The valve needs a small plate for its rating and size, readable for years outdoors. It goes on the front of the cast iron neck, on a flat about 25 mm wide; upward and downward there is at least 20 mm of room from the plate's centre.

Two grooved steel rivets, 2 mm in diameter and 4 mm long with 3.5 mm heads, are driven into blind holes in the neck. Measured from the plate's centre, the holes lie 8.5 mm left and 8.5 mm down, and 8.5 mm right and 8.5 mm up. The plate carries no load. 6,000 a year.

A flat tag in these numbers is a stamping: one stroke of a compound die pierces the holes and blanks the outline, so holes and edge always agree. Aluminium 3003-H14 doesn't rust and takes a painted face.

It is 24 mm square, just inside the 25 mm flat, so no edge stands out over the neck's rounded corners. Corners are rounded to 1.5 mm so that they don't catch a hand. At 0.5 mm thick it leaves 3.5 mm of each rivet in the iron.

The holes are 2.3 mm, which lets the 2 mm rivets find their holes in the casting while the 3.5 mm heads still cover them. They keep 2.35 mm of metal to the nearest edge, enough for clean piercing. Two rivets on a diagonal stop the plate turning.

The part in FreeCAD (millimetres):

```python
"""Nameplate."""

import FreeCAD as App
import Part
from FreeCAD import Vector

TAG = 24
TAG_CORNER = 1.5
TAG_T = 0.5
TAG_HOLE = 2.3
RIVET_OFF = 8.5
RIVET_PLACES = [(-RIVET_OFF, -RIVET_OFF), (RIVET_OFF, RIVET_OFF)]

tag = Part.makeBox(TAG, TAG, TAG_T, Vector(-TAG / 2, -TAG / 2, 0))
corners = [
    e for e in tag.Edges
    if e.BoundBox.ZLength > TAG_T / 2
]
tag = tag.makeFillet(TAG_CORNER, corners)

holes = [
    Part.makeCylinder(TAG_HOLE / 2, TAG_T + 2, Vector(x, y, -1))
    for x, y in RIVET_PLACES
]
tag = tag.cut(holes)

result = tag
Part.show(result)
```
